- Closes the front of the raised middle of a robot's roof, and carries the emergency stop station.
- Datum: the front edge of the raised top, on the centre line.
- The top is 740 mm wide there. Its sides fall away at 40°, down to a deck 50 mm lower.
- The roof's other front lips have their outer face 52 mm ahead of the datum and end 66 mm below it. This part must carry that line on.
- All edges toward the raised middle must be watertight and smooth.
- Stop station: body 56 mm wide and 40 mm down the slope, ears 92 mm across, two M5 screws 76 mm apart. It is hit by hand, hard. Its cable leaves at the upper side and goes in through the raised top, 14 mm behind the datum, not through this part.
- Rain runs over it. 20 a year.

From the top's edge the sheet has to come 52 mm forward while it falls just past the deck. A 45° slope does that in one flat face, about 74 mm long, which also has room for the stop station. One more fold turns the lower edge down into a 14 mm lip that ends level with its neighbours, 66 mm below the top.

The blank is 2 mm 5052, laser-cut. It widens from about 739 mm to 858 mm, so that its inner edges meet those of the 40° sides. The outer edges then stand apart in a V, which takes the weld and can be ground flush.

Two 6.4 mm holes, 76 mm apart and 42 mm down the slope, take pressed-in M5 nuts. The station can be changed from outside, with no loose nut under a welded roof.

The part in FreeCAD (millimetres):

```python
"""Front hump end. The origin is the brief's datum, but the part is drawn with its slope laid flat: outer face at z = 0, y down the slope, lip folded toward -z."""

import math
import FreeCAD as App
import Part
from FreeCAD import Vector


def sin(angle):
    return math.sin(math.radians(angle))


def cos(angle):
    return math.cos(math.radians(angle))


def tan(angle):
    return math.tan(math.radians(angle))


def setback(thickness, angle=90):
    """From a fold's outer corner to where the sheet is flat again."""
    return (BEND_R[thickness] + thickness) * tan(angle / 2)


CLINCH = {4: (5.4, 7.9, 2), 5: (6.4, 8.7, 2), 6: (8.7, 11, 4)}  # self-clinching nuts: hole, body, height
RIVET_NUT_HEAD = 1.5
BEND_R = {1.2: 1.5, 2: 2, 2.5: 3, 3: 4, 4: 5, 5: 6.5}  # inside radius for each sheet
SKIN = 2
WHEELBASE = 1350
RAIL_X = 131  # from the leg's middle to the rails that it bolts to
RAIL_W = 40
END_RAIL_X = WHEELBASE / 2 + RAIL_X
SIDE_RAIL_L = 2 * END_RAIL_X + RAIL_W
ROOF_X = SIDE_RAIL_L / 2 + RIVET_NUT_HEAD + SKIN
DRIP_GAP = 3.5
DRIP_LIP = 16
DRIP_X = ROOF_X + DRIP_GAP + SKIN
HUMP_L = 2 * DRIP_X - 104
HUMP_W = 740
HUMP_H = 50
HUMP_SIDE = 40
HUMP_END = 45
STOP = Vector(0, 42, 0)  # y runs down the hump's front
STOP_SCREWS = [(38, 0), (-38, 0)]


def flange(y, width, thickness, length, angle=90):
    """Folds a flange toward -z from the edge at y of a sheet whose outer face is at z = 0."""
    inner = BEND_R[thickness]
    outer = inner + thickness

    def bend(radius, turn):
        return Vector(-width / 2, y + radius * sin(turn), radius * cos(turn) - outer)

    leg = Vector(0, cos(angle), -sin(angle)) * (length - setback(thickness, angle))
    outer_end, inner_end = bend(outer, angle), bend(inner, angle)
    profile = Part.Wire([
        Part.Arc(bend(outer, 0), bend(outer, angle / 2), outer_end).toShape(),
        Part.makeLine(outer_end, outer_end + leg),
        Part.makeLine(outer_end + leg, inner_end + leg),
        Part.makeLine(inner_end + leg, inner_end),
        Part.Arc(inner_end, bend(inner, angle / 2), bend(inner, 0)).toShape(),
        Part.makeLine(bend(inner, 0), bend(outer, 0)),
    ])
    return Part.Face(profile).extrude(Vector(width, 0, 0))


def pierce(shape, places, diameter, depth=10):
    """Round holes, each from its place down its -z."""
    for place in places:
        shape = shape.cut(Part.makeCylinder(diameter / 2, depth, place, Vector(0, 0, -1)))
    return shape


def hip_outline(half, angle, other, top, foot):
    """One slope of the hump, y down it: its inner edges meet its neighbours' along the hips, and leave a V for the weld."""
    right = [(half + (y * sin(angle) + SKIN * cos(angle)) / tan(other) - SKIN / sin(other), y) for y in (top, foot)]
    return right + [(-x, y) for x, y in reversed(right)]


def make_front_hump_end():
    reach = DRIP_X - HUMP_L / 2
    corners = hip_outline(HUMP_W / 2, HUMP_END, HUMP_SIDE, SKIN * tan(HUMP_END / 2), reach / cos(HUMP_END) - setback(SKIN, 90 - HUMP_END))
    outline = Part.makePolygon([Vector(x, y, 0) for x, y in corners + corners[:1]])
    end = Part.Face(outline).extrude(Vector(0, 0, -SKIN))
    half_foot, foot = corners[1]
    lip = flange(foot, 2 * half_foot, SKIN, HUMP_H + DRIP_LIP - reach * tan(HUMP_END), 90 - HUMP_END)
    end = end.fuse(lip).removeSplitter()
    return pierce(end, [STOP + Vector(x, y, 0) for x, y in STOP_SCREWS], CLINCH[5][0])


result = make_front_hump_end()
Part.show(result)
```
